The electronics of a prosthetic shin need a tray between the two cheeks of its frame. The cheeks are 41.2 mm apart inside and 52 mm across outside. Below 155 mm they draw in, to 33 mm apart inside at 172 mm. Depths are from their front edges, heights from the knee axis. The tray holds a lithium cell of 34 × 60 × 8 mm, centred 80.5 mm down, and a board of 34 × 42 mm, centred 143 mm down, with holes on 27 × 16 mm and parts on both sides. A metal guard closes it in front and clamps it to the cheeks; its four ears, 8 mm high and 3 mm wide, pass back along the cheeks' insides at 56 and 151 mm. Behind, a rocking damper, round and 31 mm across, leaves 4.5 mm of depth at the cell and 3.3 mm at the board, on the centre line. Three thin leads, two of 1.6 mm and one of 1 mm, run down to the damper, and its rocking must not pull on their plugs. Drips run down from above. Needed: 2,000 a year.

Depth is what is scarce, so the well for cell and board is sunk between the cheeks as far as the damper allows. The well is 35 mm wide. Its inner floor lies 2.5 mm back at the cell and 1.7 mm at the board, and 1.2 mm of wall keeps both clear of the damper. A lithium cell lies in it, so the material is flame-retardant PC-ABS. Moulding gives floors, posts and eyes in one piece, with 3° on the walls for release.

A flange of 1.3 mm rests on the cheeks' front edges, where the guard clamps it; notches with 0.5 mm of play let the ears through. Together they make a box with its opening at the foot, so most drips run past. But the notches cut through the well's side walls and the edge of its floor too, and leave slits of 0.5 mm above and below each ear and of 0.3 mm beside it, where drips could get in. A bead of neutral-cure silicone, of the alkoxy kind, which does not crack polycarbonate, closes them. It is laid along all edges of each notch, down to the floor, just before the guard goes on. The board's last 7 mm stand out of the foot, so the board's designer is asked for a protective coating, about 0.05 mm thick, on all but its contacts.

Four posts lift the board 2.5 mm for the parts on its back and take self-tapping screws. Below the opening stand two 3 mm eyes with mouths of 1.2 mm. The damper's leads lie in there, but the eyes alone would only guide them: a 1.6 mm lead slides in its eye, the 1 mm lead could also slip out of the mouth, and the rocking would draw about 3 mm of lead to and fro at the plug. So two small cable ties are drawn tight round the leads of each eye, one close in front of it against a pull and one close behind it against a push. They are put on before the leads are pressed into the eye, with their heads down, and 5 mm of slack is left toward the damper. Then movement ends at the eye and not at the plug.

The part in build123d (millimetres):

```python
"""Carrier. With the guard, and with the slits round the guard's ears sealed, it is a box that is open only below.

Drawn from the knee axis: z is up, -y is forward, and the cheeks' front edges lie at y = -20.
"""

from build123d import *

CHEEK_R = 20
CARRIER_SCREW_Z = (-56, -151)
SEAM = 0.3
CARRIER_T, CARRIER_TOP, CARRIER_END, CARRIER_W, CARRIER_END_W, CARRIER_WAIST = 1.3, -45.5, -157, 52, 47, (-131, -145)
WELL_W, WELL_TOP, WELL_WALL, WELL_STEP, WELL_FLOOR = 35, -50, 1.2, -112, -18.3  # the well is sunk between the cheeks
EAR_W = 8
EAR_OUT = 20.55
EAR_PLAY = 0.2
CELL_Y = -17.5
BOARD_Z = -143
BOARD_Y = -20.8
BOARD_HOLES = (27, 16)
LEAD_EYE_D = 3
LEAD_EYE_MOUTH = 1.2
LEAD_EYE_AT = (12.5, -170)
SHUT_OFF = 3
DOWN = (Align.CENTER, Align.CENTER, Align.MAX)
FRONT = Plane.XZ  # sketches in x and z


class Arc(tuple):
    """A point (u, v, radius) of an outline that is reached along an arc: anticlockwise if the radius is positive."""


def outline(points, plane=Plane.XY):
    """A closed sketch through points (u, v); a third number rounds that corner."""
    with BuildSketch(plane) as sketch:
        with BuildLine():
            for a, b in zip(points, [*points[1:], points[0]]):
                if isinstance(b, Arc):
                    RadiusArc(a[:2], b[:2], -b[2])
                else:
                    Line(a[:2], b[:2])
        make_face()
        for corner in points:
            if len(corner) == 3 and not isinstance(corner, Arc):
                fillet(sketch.vertices().sort_by_distance((*corner[:2], 0))[0], corner[2])
    return sketch.sketch


BOARD_SCREWS = [(i * BOARD_HOLES[0] / 2, j * BOARD_HOLES[1] / 2) for i in (1, -1) for j in (1, -1)]
BOARD_SEAT = Plane((0, BOARD_Y, BOARD_Z), x_dir=(1, 0, 0), z_dir=(0, -1, 0))
CARRIER_FACE = FRONT.offset(CHEEK_R + CARRIER_T)


def flange_outline():
    """Carrier and guard from the front."""
    wide, narrow = CARRIER_W / 2, CARRIER_END_W / 2
    right = [(narrow, CARRIER_END, 2), (narrow, CARRIER_WAIST[1], 10), (wide, CARRIER_WAIST[0], 4), (wide, CARRIER_TOP, 3)]
    return outline([*right, *[(-x, *rest) for x, *rest in reversed(right)]])


def strip(width, top, end, corner=0, end_corner=0):
    """A rectangle in x and z about the shin's middle."""
    def rounded(x, z, r):
        return (x, z, r) if r else (x, z)

    half = width / 2
    return outline([rounded(half, end, end_corner), rounded(half, top, corner), rounded(-half, top, corner), rounded(-half, end, end_corner)])


def ears_outline(play=0):
    with BuildSketch() as ears:
        with Locations(*[(k * (WELL_W / 2 + EAR_OUT) / 2, z) for k in (1, -1) for z in CARRIER_SCREW_Z]):
            Rectangle(EAR_OUT - WELL_W / 2 + 2 * play, EAR_W + 2 * play)
    return ears.sketch


def carrier_form():
    face, tail = -CHEEK_R - CARRIER_T, LEAD_EYE_AT[1] - LEAD_EYE_D
    with BuildPart() as form:
        extrude(CARRIER_FACE * flange_outline(), CARRIER_T, dir=(0, 1, 0))
        for top, end, floor in ((WELL_TOP + WELL_WALL, WELL_STEP - WELL_WALL, CELL_Y), (WELL_STEP, CARRIER_END, WELL_FLOOR)):
            extrude(CARRIER_FACE * strip(WELL_W + 2 * WELL_WALL, top, end), floor + WELL_WALL - face, dir=(0, 1, 0), taper=SHUT_OFF)
        with BuildSketch(FRONT.offset(-WELL_FLOOR)):  # eyes for the damper's leads; cable ties in front of and behind each keep its rocking off their plugs
            with Locations(*[(k * LEAD_EYE_AT[0], 0) for k in (1, -1)]):
                add(strip(2 * LEAD_EYE_D + 1, CARRIER_END + LEAD_EYE_D, tail, 0, 1.5))
            with Locations(*[(k * LEAD_EYE_AT[0], LEAD_EYE_AT[1]) for k in (1, -1)]):
                Circle(LEAD_EYE_D / 2, mode=Mode.SUBTRACT)
                Rectangle(LEAD_EYE_MOUTH, 2 * LEAD_EYE_D, align=(Align.CENTER, Align.MAX), mode=Mode.SUBTRACT)
        extrude(amount=CELL_Y + WELL_WALL - WELL_FLOOR, dir=(0, 1, 0))
        with Locations(*[Location(BOARD_SEAT) * Pos(*at) for at in BOARD_SCREWS]):
            Cone(2.4, 2.6, 7.2, align=DOWN)
    return form.part


def carrier_room():
    face, below = -CHEEK_R - CARRIER_T, CARRIER_END - 40
    with BuildPart() as room:
        extrude(CARRIER_FACE * strip(100, 0, below), 20, dir=(0, -1, 0))
        for top, end, floor in ((WELL_TOP, below, WELL_FLOOR), (WELL_TOP, WELL_STEP, CELL_Y), (CARRIER_END + SEAM, below, CELL_Y)):
            extrude(CARRIER_FACE * strip(WELL_W, top, end), floor - face, dir=(0, 1, 0), taper=SHUT_OFF)
        with Locations(*[Location(BOARD_SEAT) * Pos(*at) for at in BOARD_SCREWS]):
            Cone(2.6, 2.5, WELL_FLOOR - BOARD_Y, align=DOWN, mode=Mode.SUBTRACT)
            Cylinder(0.9, 6.2, align=DOWN)
        extrude(CARRIER_FACE * ears_outline(EAR_PLAY + SEAM), 6, dir=(0, 1, 0), taper=SHUT_OFF)
    return room.part


form = carrier_form()
room = carrier_room()

with BuildPart() as piece:
    add(form)
    add(room, mode=Mode.SUBTRACT)

result = piece.part
```
